A control panel on a flame-cutting carriage has to keep damp, grinding dust and some oil out of the electronics below it. What I need from you is the seal between panel and casting.

The panel is a flat 2 mm aluminium sheet, 116 x 120 mm, with 4 mm corner radii. Take its centre as datum, x across, y along. Below it the casting has a milled flat seat with a 92 x 109 mm opening, centred at y = -1.5, with 5 mm corners. Six M3 screws pull the panel down at x = ±53.5 and y = -55.5, 0 and 55.5. Tightened, the panel should settle 1.2 mm above the seat. The panel comes off for service and goes back on the same seal. Yearly need: 400.

The joint is flat, so a flat sheet seal is enough and the casting needs no groove. I use soft closed-cell NBR sponge, 2 mm thick, which stands the oil. Settling to 1.2 mm squeezes it by 0.8 mm, or 40%, enough to follow a milled seat. How far the 2 mm panel bows between its screws, and how much set the sponge takes in use, are to be tested.

A sum rules out solid rubber. A 1.5 mm sheet of it, squeezed by 20% to 1.2 mm, pushes back with about 0.8 MPa, which is 3.2 N per mm along the 4 mm end. Even if half the panel, 60 mm, helps to carry that over the 107 mm between the end screws, it would bow by 5 x 3.2 x 107^4 / (384 x 70,000 x 40) = 2 mm, and there is only 0.3 mm of squeeze to lose. Such a seal would lie slack in the middle of both ends and let damp in. So the sponge must be a grade that takes no more than 0.06 MPa when squeezed to 1.2 mm. Sponge sheet can be 0.4 mm off its thickness, so 1.5 mm sheet might not be squeezed at all. At 0.06 MPa the 7 mm end pushes back with 0.42 N per mm and the panel bows by about 0.26 mm there, less at the other end. That leaves about 0.5 mm of the 0.8 mm squeeze, and a sheet 0.4 mm too thin still keeps some. Sponge won't stop the screws at 1.2 mm, so each also needs a steel spacer 1.2 mm high and 6 mm across, with a 3.4 mm bore. I ask the panel's designer to add these six to the panel's screws.

It covers the whole land: outside as the panel, inside as the opening. That leaves 12 mm of width at the sides, 7 mm at one end and 4 mm at the narrow end. The six spacers sit in 6 mm holes in the sponge, which leave at least 4.5 mm of it towards the opening and 1.5 mm towards the edge. Once screwed down, the spacers also keep the seal from shifting, so no glue is needed and it can be used again.

At 400 a year it is cut from sheet with a plotter knife. That needs no cutting die. A laser won't do for the sponge: most NBR sponge contains PVC, which gives off hydrogen chloride when burnt.

The model, in build123d:

```python
"""Panel gasket."""

from build123d import *

SIDES = (1, -1)
SPACER_D = 6  # a steel spacer round each screw, 1.2 high, stops the panel
PANEL_SIZE = (116, 120)
PANEL_R = 4
PANEL_SCREWS = [(s * 53.5, k * 55.5) for s in SIDES for k in (-1, 0, 1)]
GASKET = 2  # soft closed-cell NBR sponge, before it is squeezed to 1.2
OPENING, OPENING_AT = (92, 109), (0, -1.5)

with BuildPart() as part:
    with BuildSketch():
        RectangleRounded(*PANEL_SIZE, PANEL_R)
        with Locations(OPENING_AT):
            RectangleRounded(*OPENING, 5, mode=Mode.SUBTRACT)
        with Locations(*PANEL_SCREWS):
            Circle(SPACER_D / 2, mode=Mode.SUBTRACT)
    extrude(amount=GASKET)

result = part.part
```
